In a small camera gimbal this part hangs under the yaw motor and holds the roll motor behind the camera. Origin: yaw axis at the motor's lower face; y to the rear, z up, in mm.

- Yaw motor: three M2 screws on a 14 mm circle, one straight ahead, and a 4 mm hollow shaft.
- Roll motor, 22 across, axis along y at z = -21.5, its rear face at y = 17: three M2 on a 14 mm circle, one straight down, 4 mm hollow shaft. The screws suit a grip of 3 mm at both motors.
- Leads come down the yaw shaft, go out rearward at z = -7, and return through the roll shaft.
- A 2 mm stop pin stands upward at y = 15.7 and takes 2.5 N.
- Roll motor and camera weigh 60 g, centred 25 mm ahead of the roll motor's rear face, in manoeuvres up to 3 g.
- This part has to turn inside a radius of 25.
- Outdoors; 120 a year.

Two motor faces at a right angle make an L. A slice of 3 mm aluminium angle has that corner already, square and without a joint, so only outline and holes are milled, in one set-up for each leg. Bent sheet would put its radius where the stop pin has to stand, 0.3 mm from the rear leg's inner face. The link is anodised for outdoors.

Each leg is a 22 mm disc for its motor with a 14 mm neck. The rear leg's outside is at y = 20, so with the disc's width it turns inside the 25 mm radius.

A 4 mm hole at z = -7 lets the leads out between the upper leg and the roll motor. It leaves 10 mm of neck, the weakest section: 1.8 N x 26 mm / 15 mm³ = 3 MPa. So 3 mm is ample, and keeps the camera steady. The stop pin is glued into a 2.02 mm hole.

CAD program (build123d, mm):

```python
"""Yaw link. Origin on the yaw axis, at the motor's face; the leg behind carries the roll motor."""

from build123d import *

RETAINED = 0.02
STOP_D = 2
YAW_STOP = (15.7, 18)
STOP_BORE = STOP_D + RETAINED
STATOR_PCD = 14
HOLLOW_D = 4
LINK_T, LINK_W, LINK_DROP, LINK_REACH, LINK_END_D = 3, 14, 21.5, 20, 22  # cut from 3 mm aluminium angle
NECK_R = 3.5
LEAD_DROP = 7
CLEAR = {2: 2.4, 2.2: 2.6, 2.5: 2.9, 3: 3.4}


def motor_face(pcd):
    """Holes for three M2 screws and the leads."""
    with BuildSketch(mode=Mode.PRIVATE) as holes:
        Circle(HOLLOW_D / 2)
        with PolarLocations(pcd / 2, 3, -90):
            Circle(CLEAR[2] / 2)
    return holes.sketch


def paddle(diameter, width, reach):
    """A disc for a motor, with a neck that runs up its sketch."""
    with BuildSketch(mode=Mode.PRIVATE) as outline:
        Circle(diameter / 2)
        Rectangle(width, reach, align=(Align.CENTER, Align.MIN))
        fillet([v for v in outline.vertices() if abs(abs(v.X) - width / 2) < 0.01 and v.Y < reach - 1], NECK_R)
    return outline.sketch


top, leg, holes = paddle(LINK_END_D, LINK_W, LINK_REACH), paddle(LINK_END_D, LINK_W, LINK_DROP), motor_face(STATOR_PCD)
with BuildPart() as link:
    with BuildSketch():
        add(top)
        add(holes, mode=Mode.SUBTRACT)
        with Locations((0, YAW_STOP[0])):
            Circle(STOP_BORE / 2, mode=Mode.SUBTRACT)
    extrude(amount=-LINK_T)
    with BuildSketch(Plane((0, LINK_REACH, -LINK_DROP), x_dir=(1, 0, 0), z_dir=(0, -1, 0))):
        add(leg)
        add(holes, mode=Mode.SUBTRACT)
        with Locations((0, LINK_DROP - LEAD_DROP)):
            Circle(HOLLOW_D / 2, mode=Mode.SUBTRACT)
    extrude(amount=LINK_T)

result = link.part
```
